- Keeps coolant and dust (IP65) off a resolver board inside a steel connector box.
- Datum: the box's floor, under the board's centre.
- Board: 200 × 100 × 1.6 mm, its underside 8 mm over the floor. Leave at least 30 mm above it for plugs and cables.
- Seven cables of 5.4 mm rise straight from their plugs: six at y = −36, x = ±17, ±46 and ±75, and one at (78, 38). Each passes a grommet that fits a 10 mm hole.
- Fixing: four M4 nuts in the floor at (±119, ±40).
- Seal: self-adhesive foam tape, 6 mm wide and 3 thick, laid round the board.
- Room: 300 × 135 mm, 110 high.
- The electronics need a flame-retardant housing. Yearly need: 1,500.

A thin closed lid with seven holes, needed 1,500 times a year, suits injection moulding. ABS V0 insulates and meets the flame requirement.

The inside is 208 × 108 mm at the rim, which leaves 4 mm round the board, and its roof is 52 mm over the floor, 42 above the board. Walls are 2.5 mm with 1° of draft, and the inside corners are rounded so that the melt flows and the lid releases.

A 250 × 124 mm flange, 3 mm thick, presses on the foam. Four feet under the screws stand 2 mm high. They meet the floor when the 3 mm tape is squeezed by a third, so tightening the screws harder neither crushes the seal nor bends the flange. The grommet holes lie in the roof, straight above the plugs. The mould parts at the flange's underside.

CAD program (OpenSCAD, mm):

```openscad
// Board cover.

$fn = 96;
eps = 0.01;

function corners(width, height) =
    [for (s = [[1, 1], [-1, 1], [-1, -1], [1, -1]]) [s.x * width / 2, s.y * height / 2]];

HEADER_SPOTS = [for (x = [-75, -46, -17, 17, 46, 75]) [x, -36], [78, 38]];  // six resolvers; supply and data
// the board's sealed cover
LID_ROOM = [208, 108];
LID_H = 50;
LID_WALL = 2.5;
LID_FLANGE = [250, 124];
LID_FLANGE_T = 3;
LID_DRAFT = 1;
LID_CORNER = 4;
LID_SPOTS = corners(238, 80);
LID_FOOT = [10, 2];
GROMMET_HOLE = 10;

// Corner radius of the drafted wall at height z above the flange's underside.
function corner_r(wall, z) = LID_CORNER + wall - z * tan(LID_DRAFT);

function arc(centre, r, from, to, steps = $fn / 4) =
    [for (i = [0 : steps])
        let (t = from + (to - from) * i / steps)
        centre + r * [cos(t), sin(t)]];

// A rounded box whose sides and corners follow the profile.
module rounded_box(profile) {
    hull()
        for (p = corners(LID_ROOM.x - 2 * LID_CORNER, LID_ROOM.y - 2 * LID_CORNER))
            translate(p)
                rotate_extrude()
                    polygon(profile);
}

// The room under the board's cover, or with wall its outside.
module lid_form(wall = 0, below = 0) {
    h = LID_H + wall;
    r = LID_WALL / 2 + wall;
    centre = [corner_r(wall, h - r) - r / cos(LID_DRAFT), h - r];
    translate([0, 0, LID_FOOT[1]])
        rounded_box(concat(
            [[0, -below], [corner_r(wall, -below), -below]],
            arc(centre, r, LID_DRAFT, 90),
            [[0, h]]
        ));
}

// The fillet between the flange and the outside of the lid, in convex layers.
module flange_fillet() {
    r = LID_WALL / 2;
    z = LID_FLANGE_T + r;
    centre = [corner_r(LID_WALL, z) + r / cos(LID_DRAFT), z];
    points = arc(centre, r, 270, 180 + LID_DRAFT);
    translate([0, 0, LID_FOOT[1]])
        for (i = [0 : len(points) - 2])
            rounded_box([
                [0, 0], [points[i].x, 0],
                points[i], points[i + 1],
                [0, points[i + 1].y]
            ]);
}

module flange() {
    translate([0, 0, LID_FOOT[1]])
        linear_extrude(LID_FLANGE_T)
            offset(r = 8)
                square([LID_FLANGE.x - 16, LID_FLANGE.y - 16], center = true);
}

module holes(d, spots) {
    for (p = spots)
        translate([p.x, p.y, -eps])
            cylinder(d = d, h = 2 * LID_H);
}

difference() {
    union() {
        flange();
        lid_form(LID_WALL);
        flange_fillet();
        for (p = LID_SPOTS)
            translate(p)
                cylinder(d = LID_FOOT[0], h = LID_FOOT[1] + eps);
    }
    lid_form(below = eps);
    holes(4.5, LID_SPOTS);
    holes(GROMMET_HOLE, HEADER_SPOTS);
}
```
